In a CO2 regulator, this part holds the main valve's seat in the body and separates cylinder gas from the delivery chamber. Datum: the chamber's floor; up is toward the diaphragm.

- The body's hole has an M12 x 1 thread from 2.4 to 13.5 mm below the floor. Above the thread is a 13 mm recess for an O-ring of 10.5 x 1.5 mm.
- It holds an acetal ring, 6.08 mm outside, 1.5 mm bore and 2.5 mm thick, with its sealing face 2 mm below the floor, facing down.
- The valve's poppet, 6.4 mm across its corners, slides below the seat and needs guiding from 3 to 9.5 mm below the floor. Its 1.2 mm pin passes up through the seat.
- A 10 mm button on the diaphragm must be stopped 3.5 mm above the floor, and gas must still get out then.
- Gas drillings leave 22 mm of room across on the floor.
- Pressure from below is 138 bar.

Gas at 138 bar on the 13 mm recess pushes up with 1.8 kN. About seven turns of M12 thread carry that at roughly 14 MPa, so free-cutting brass is enough. I turn the part from 16 mm hexagon bar, whose corners fit within the 22 mm.

The head tightens metal to metal on the floor, so the seat's height doesn't depend on torque. The thread ends in a 10.6 mm neck, which squeezes the O-ring by 20% in its recess.

The seat presses into a 6 mm recess from below. Gas and poppet push it onto the recess's floor, never out. The 6.5 mm guide is bored from the same end, in the same chucking, so poppet and seat share an axis.

The head is 3.5 mm high and is itself the button's stop. A slot 2 mm wide and 1.5 mm deep runs right across it and lets gas out from under the button.

The part in FreeCAD (millimetres):

```python
"""Seat retainer. z = 0 under its head, which is tightened on the chamber's floor; the slot lets gas out while the centre button lies on it."""

import FreeCAD as App
import Part
from FreeCAD import Vector
from math import cos, radians, sin, tan

RETAINER_THREAD = (12, 1)
BREAK, PLUG_LEAD = 0.3, 0.6  # broken edges, chamfer at the mouth of the poppet's guide
CHAMBER_Z = 20
SEAT_RECESS = (13, 2.4)
SEAT_Z = 18
SEAT_D = 6
SEAT_T = 2.5
RETAINER_AF, RETAINER_HEAD, RETAINER_STUD, RETAINER_BORE, RETAINER_SLOT, GUIDE_D = 16, 3.5, 10.5, 1.6, (2, 1.5), 6.5


def turned(*outline):
    """A solid about Z from (diameter, z) corners, closed along the axis."""
    corners = [(0, outline[0][1]), *outline, (0, outline[-1][1])]
    points = [Vector(0, d / 2, z) for d, z in corners]
    profile = Part.Face(Part.makePolygon(points + points[:1]))
    return profile.revolve(Vector(0, 0, 0), Vector(0, 0, 1), 360)


def hexagon(flats, low, high):
    """A length of hexagon bar with both ends chamfered at 30 degrees."""
    corners = flats * 1.2
    drop = (corners - flats + BREAK) / 2 * tan(radians(30))
    r = flats / cos(radians(30)) / 2
    points = [Vector(r * cos(radians(a)), r * sin(radians(a)), low) for a in range(0, 360, 60)]
    bar = Part.Face(Part.makePolygon(points + points[:1])).extrude(Vector(0, 0, high - low))
    return bar.common(turned((flats - BREAK, low), (corners, low + drop), (corners, high - drop), (flats - BREAK, high)))


def stud(thread, tip, shoulder, neck):
    """Outline of a male thread from its chamfered tip to the relief at its shoulder."""
    d, pitch = thread
    ramp, end = 0.7 * pitch, shoulder - neck
    return [(d - 2 * ramp, tip), (d, tip + ramp), (d, end - ramp), (d - 2 * ramp, end), (d - 2 * ramp, shoulder)]


def retainer_bore():
    """From the tip: the poppet's guide, a lead-in, and the seat's recess."""
    seat = SEAT_Z - CHAMBER_Z
    return [(GUIDE_D + 2 * PLUG_LEAD, -RETAINER_STUD), (GUIDE_D, PLUG_LEAD - RETAINER_STUD), (GUIDE_D, seat - 0.5), (SEAT_D, seat), (SEAT_D, seat + SEAT_T)]


slot = Part.makeBox(
    RETAINER_SLOT[0], 2 * RETAINER_AF, RETAINER_SLOT[1],
    Vector(-RETAINER_SLOT[0] / 2, -RETAINER_AF, RETAINER_HEAD - RETAINER_SLOT[1]),
)

retainer = (
    turned(*stud(RETAINER_THREAD, -RETAINER_STUD, 0, SEAT_RECESS[1]))
    .fuse(hexagon(RETAINER_AF, 0, RETAINER_HEAD))
    .cut(turned(*retainer_bore()))
    .cut(Part.makeCylinder(RETAINER_BORE / 2, RETAINER_HEAD))
    .cut(slot)
    .removeSplitter()
)

result = retainer
Part.show(result)
```
